Behind the left elbow the wrist's cable flexes each time the arm bends, through 130°. Design a guide that holds it and keeps fingers off.

Origin on the elbow axis in the arm's middle; x outward along the axis, y back, z up. You can bond to the elbow drive's plastic cap, a cylinder of 30.5 mm radius from x = -14 to -38, open behind over 36.4 mm in z from x = -14 to -34.5. Two plugs leave it backward at x = -29, 36 mm wide in z, reaching y = 36; they and their 9 mm screw washer must stay reachable. Outward of the cap is a clamp that reaches y = 33.5.

Two cables of three 2.2 mm cores need gripping in split grommets, 7.5 mm across and 6 long. The one from the shoulder comes down through (-23, 36.5, 34). The wrist's leaves upward from (-16, 39.5, -29.5) and then rolls behind the elbow to an eye on the forearm. With the arm straight this eye is at (13.5, 38, -18.5) and reaches y = 44; it moves down and forward as the arm bends.

Expect bumps against tables. 100 a year.

The guide is a roof on a foot. The foot is a 1.6 mm shell that fits the cap's cylinder with 0.05 mm for the glue. A wall at the inner side, from x = -34.3 to -43, carries the roof and reaches over the cap's flat end.

The roof's inner face is at y = 47.5, which leaves 14 mm behind the clamp for the moving cores. It reaches out to x = 22, and its outer corners have a 16 mm radius so they don't catch on tables.

The roof is 7 mm thick, for a bump on its outer edge. Beside the window only 14.8 and 11.8 mm of its width are left, 45 mm from that edge: a roof as thin as the foot would have 26.6 x 1.6² / 6 = 11.3 mm³ there, and reach PA12's 45 MPa at 11 N. Only the 14.8 mm strip runs on to the wall, 56 mm from the edge. With 14.8 x 7² / 6 = 121 mm³ it sees 32 MPa at 70 N. At the upper end of the edge, 40 mm above the strip's middle, the same bump also twists it, with 15 MPa of shear; together that is 42 MPa.

The foot alone couldn't hold such a roof: beside the window it is two curved strips with 25 mm³ together, which reach 45 MPa at 20 N. So the wall, with the roof over it, reaches inward, away from the window, to x = -43, and runs forward over the cap's flat end to y = 10, just short of the cap's screws. It is 5 mm thick and bonded there. At 70 N its 50 x 5² / 6 = 208 mm³ see 21 MPa, and the 700 mm² of glue on the cap's end 2 MPa.

A window 10.6 by 36.4 mm goes through foot and roof at the plugs. They can be fitted and unscrewed with the guide in place.

The lower eye hangs from the roof on a 9 mm stalk. The upper one is above the window, so a 2.2 mm rib carries it from the foot. Both are slit, and the cores go in sideways.

Roof, rib and tilted eyes in one piece would need a mould with several slides. Printed in PA12 they cost no tooling.

The model, in FreeCAD:

```python
"""Left elbow cable guide. Bonded to the elbow cap. It covers the bight of the wrist's cable behind the elbow, and has a window for the plugs."""

import FreeCAD as App
import Part
from FreeCAD import Vector

ELBOW_FORWARD = 10
SMALL = dict(length=56)
CAP = 8
BOARD = 1.6
PORT, SOCKET = 10.2, dict(h=5.2)
PORT_Z = BOARD + SOCKET["h"] / 2
PLUG = dict(w=15, play=0.2)  # the moulded hood of an XT30(2+2) plug
PLUGS_W = 2 * (PORT + PLUG["play"]) + PLUG["w"]
KEEPER = dict(washer=9)  # one screw between the plugs holds both hoods in
ELBOW_HANGER = dict(offset=23.5)
WALL = 2.2
SEAM = 0.3
ELBOW_CAP = dict(r=30.5, end=61.5)
ARM_LEAD = dict(core=2.2, grommet=7.5, wall=1.5)
GRIP_L, GRIP_PLAY, GUIDE_WALL = 6, 0.05, 1.6
GRIPS = {  # a split grommet in a slit eye: cable, middle, the cable's heading, the side of the slit, length of the stalk
    "shoulder yaw end": (ARM_LEAD, (-23, 36.5, 34), (-7, -2, -10), (0, 1, 0), 0),
    "elbow start": (ARM_LEAD, (-16, 39.5, -29.5), (-3, 1, 10), (0, -1, 0), 9),
}
ELBOW_GUIDE = dict(x=(-43, 22), y=47.5, z=(-33, 30), foot=-16, foot_z=25, root=17, wall_z=17, wall=8.7, roof=7, rib_x=-28.5)  # wall and roof bear bumps
ELBOW_RIB = [(20, 22), (25, 19), (31, 31), (41, 31), (49, 25), (49, 31), (42, 38), (30, 38)]  # y, z: it carries the upper eye


def grip_spot(name):
    """A grip's place in its link: z along the cable, x toward the slit."""
    at, heading, slit = (Vector(*v) for v in GRIPS[name][1:4])
    return App.Placement(at, App.Rotation(slit, heading.cross(slit), heading, "ZXY"))


def block(xs, ys, zs):
    return Part.makeBox(xs[1] - xs[0], ys[1] - ys[0], zs[1] - zs[0], Vector(xs[0], ys[0], zs[0]))


def prism(points, start, end):
    """A profile of y, z points, extruded along x."""
    corners = [Vector(start, y, z) for y, z in points]
    face = Part.Face(Part.makePolygon(corners + corners[:1]))
    return face.extrude(Vector(end - start, 0, 0))


def disc(radius, start, end):
    return Part.makeCylinder(radius, end - start, Vector(start, 0, 0), Vector(1, 0, 0))


def span(size, middle=0):
    return middle - size / 2, middle + size / 2


def grip_eye(part, name):
    """The cores go in one by one through the slit; the grommet is then closed round them, pushed in and bonded."""
    lead, stalk = GRIPS[name][0], GRIPS[name][4]
    at = grip_spot(name).toMatrix()
    eye = Part.makeCylinder(lead["grommet"] / 2 + lead["wall"], GRIP_L, Vector(0, 0, -GRIP_L / 2))
    if stalk:
        eye = eye.fuse(block((-stalk, 0), span(lead["grommet"]), span(GRIP_L)))
    hole_l = 3 * GRIP_L + 2
    hole = Part.makeCylinder(lead["grommet"] / 2 + GRIP_PLAY, hole_l, Vector(0, 0, -hole_l / 2))
    slit = block((0, lead["grommet"]), span(lead["core"] + SEAM), span(GRIP_L + 1))
    part = part.fuse(eye.transformed(at)).removeSplitter()
    return part.cut(hole.transformed(at)).cut(slit.transformed(at))


guide = ELBOW_GUIDE
side, plugs = guide["x"][0], ELBOW_HANGER["offset"] + CAP - SMALL["length"] - PORT_Z
cap_end = ELBOW_HANGER["offset"] - ELBOW_CAP["end"]  # the wall is bonded over this flat end too
roof_y = guide["y"] + guide["roof"]

foot = disc(ELBOW_CAP["r"] + GUIDE_WALL, side, guide["foot"])
foot = foot.common(block(span(100), (ELBOW_FORWARD, guide["y"]), span(2 * guide["foot_z"])))
wall = prism([(guide["root"], -guide["foot_z"]), (guide["y"], guide["z"][0]), (guide["y"], guide["wall_z"]), (guide["root"], guide["foot_z"])],
             side, side + guide["wall"])

roof = block(guide["x"], (guide["y"], roof_y), guide["z"])
roof = roof.makeFillet(16, [e for e in roof.Edges
                            if abs(e.CenterOfMass.x - guide["x"][1]) < 0.01 and abs(e.Length - guide["roof"]) < 0.01])
roof = roof.cut(block((side, guide["rib_x"]), (guide["y"] - 1, roof_y + 1), (guide["wall_z"], guide["z"][1] + 1)))

rib = prism(ELBOW_RIB, guide["rib_x"], guide["rib_x"] + WALL)
part = foot.fuse(wall).fuse(roof).fuse(rib).removeSplitter()
for name in ("shoulder yaw end", "elbow start"):
    part = grip_eye(part, name)
part = part.cut(disc(ELBOW_CAP["r"] + GRIP_PLAY, cap_end - GRIP_PLAY, 0))

window = block(span(KEEPER["washer"] + 1.6, plugs), (0, 60), span(PLUGS_W + 2 * SEAM))
window = window.makeFillet(1, [e for e in window.Edges if abs(e.Length - 60) < 0.01])
part = part.cut(window)

result = part.removeSplitter()
Part.show(result)
```
